This is the front shell round an X-ray target. It must hold a lead sleeve and line up the collimator with the rear shell. Four a year.

Datum is the rear face of the upright plate that carries it; distances run rearward along the beam.

- Carrying plate: 20 mm thick, 196 mm bore, four M12 screws on a 224 mm circle at 45 degrees.
- Collimator, from the front: 99.9 mm in diameter, reaching to 68 mm, with three M8 screws on a 118 mm circle.
- Dose chamber, in front: four M8 screws on a 170 mm circle.
- Lead sleeve: 229 mm in diameter, from 40 to 319 mm.
- Rear shell: 250 mm across, starting at 180 mm, with a 240 mm bore 9 mm deep.

Tie rods limit the outside to 270 mm. No straight gap may lead out. The lead weighs 100 kg.

Everything here is round and must share one axis, so the shell is turned from S235 hollow bar.

The body is 250 mm across, like the rear shell, and 180 mm long. In front, a 195.4 mm spigot fills the carrying plate's bore and brings the weight into it. The 100 mm bore guides the collimator with 0.1 mm of play.

Behind the 40 mm thick front wall, a 230 mm recess takes the lead sleeve with 1 mm of room, as cast lead is not precise. That leaves a 10 mm steel wall round it. The sleeve runs on into the rear shell and covers the joint from inside. At the joint a register of 239.9 mm, 8 mm long, enters the rear shell. It centres both shells within 0.1 mm and puts a step in the gap.

The M12 threads are 24 mm deep. Even with the drill's point they end about 7 mm before the lead's recess, so they open no path for radiation.

CAD program (FreeCAD, mm):

```python
"""Target shield."""

import math
import FreeCAD as App
import Part
from FreeCAD import Vector

SHIELD_D, SHIELD_Y, SHIELD_SPIGOT_D = 250, (-465, -285, 15), 196
REGISTER_D = 240
REGISTER_L = 8
BEAM_FIT = 0.1
LEAD_D = 229
LEAD_Y = (-425, -146)
LEAD_FIT = 1
SHIELD_PCD = 224
SLIP_FIT = 0.3
BULKHEAD_T = 20
TUBE_PCD = 170
COLLIMATOR_D = 100
COLLIMATOR_PCD = 118
Z = Vector(0, 0, 1)
PITCH = {3: 0.5, 4: 0.7, 5: 0.8, 6: 1, 8: 1.25, 10: 1.5, 12: 1.75, 14: 2, 16: 2}


class Bore:
    """A drilled hole: its mouth, the way in, size and depth. With a pitch it is tapped so deep."""

    def __init__(self, at, way, d, deep, pitch=0, blind=False):
        self.at = at
        self.way = way
        self.d = d
        self.deep = deep
        self.pitch = pitch
        self.blind = blind

    @property
    def core(self):
        return round((self.d - self.pitch) * 10 + 0.01) / 10

    @property
    def drill_depth(self):
        return self.deep + math.ceil(3 * self.pitch) * self.blind


def tapped(spots, way, size, deep, blind=False):
    return [Bore(Vector(*spot), way, size, deep, PITCH[size], blind) for spot in spots]


def polar(radius, angle, z=0):
    return (radius * math.cos(math.radians(angle)), radius * math.sin(math.radians(angle)), z)


def bolt_circle(diameter, count, z=0, start=0):
    return [polar(diameter / 2, start + k * 360 / count, z) for k in range(count)]


SHIELD_HOLES = tapped(bolt_circle(SHIELD_PCD, 4, start=45), Z, 12, 24, True)
SHIELD_END_HOLES = tapped(bolt_circle(TUBE_PCD, 4, -BULKHEAD_T, 45), Z, 8, 20, True)
COLLIMATOR_SEAT_HOLES = tapped(bolt_circle(COLLIMATOR_PCD, 3, -BULKHEAD_T, 90), Z, 8, 16, True)


def cut_holes(shape, holes):
    for hole in holes:
        shape = shape.cut(Part.makeCylinder(hole.d / 2, hole.deep, hole.at, hole.way))
        if hole.blind:
            shape = shape.cut(Part.makeCylinder(hole.core / 2, hole.drill_depth, hole.at, hole.way))
            bottom = hole.at + hole.way * hole.drill_depth
            shape = shape.cut(Part.makeCone(hole.core / 2, 0, 0.3 * hole.core, bottom, hole.way))
    return shape


def half_section(*outlines):
    """The section of a turned piece about Z, from lines of (diameter, z)."""
    points = [Vector(d / 2, 0, z) for outline in outlines for d, z in outline]
    return Part.Face(Part.makePolygon(points + points[:1]))


TARGET_SHIELD_L = SHIELD_Y[1] - SHIELD_Y[0]
SHIELD_SPIGOT = [(SHIELD_SPIGOT_D - 2 * SLIP_FIT - 2, -BULKHEAD_T), (SHIELD_SPIGOT_D - 2 * SLIP_FIT, 1 - BULKHEAD_T), (SHIELD_SPIGOT_D - 2 * SLIP_FIT, 0), (SHIELD_D, 0)]
TARGET_SHIELD_END, LEAD_ROOM_D, REGISTER_PILOT_D = TARGET_SHIELD_L + REGISTER_L, LEAD_D + LEAD_FIT, REGISTER_D - BEAM_FIT
TARGET_LEAD_FLOOR = LEAD_Y[0] - SHIELD_Y[0]
TARGET_SHIELD_REGISTER = [(SHIELD_D, TARGET_SHIELD_L), (REGISTER_PILOT_D, TARGET_SHIELD_L), (REGISTER_PILOT_D, TARGET_SHIELD_END - 1),
    (REGISTER_PILOT_D - 2, TARGET_SHIELD_END)]
TARGET_SHIELD_RECESS = [(LEAD_ROOM_D + 2, TARGET_SHIELD_END), (LEAD_ROOM_D, TARGET_SHIELD_END - 1), (LEAD_ROOM_D, TARGET_LEAD_FLOOR), (COLLIMATOR_D, TARGET_LEAD_FLOOR)]
TARGET_SHIELD_SEAT = [(COLLIMATOR_D + 2, -BULKHEAD_T), (COLLIMATOR_D, 1 - BULKHEAD_T)]

section = half_section(SHIELD_SPIGOT, TARGET_SHIELD_REGISTER, TARGET_SHIELD_RECESS, TARGET_SHIELD_SEAT[::-1])
shield = section.revolve(Vector(0, 0, 0), Z, 360)
shield = cut_holes(shield, SHIELD_HOLES + SHIELD_END_HOLES + COLLIMATOR_SEAT_HOLES)

result = shield
Part.show(result)
```
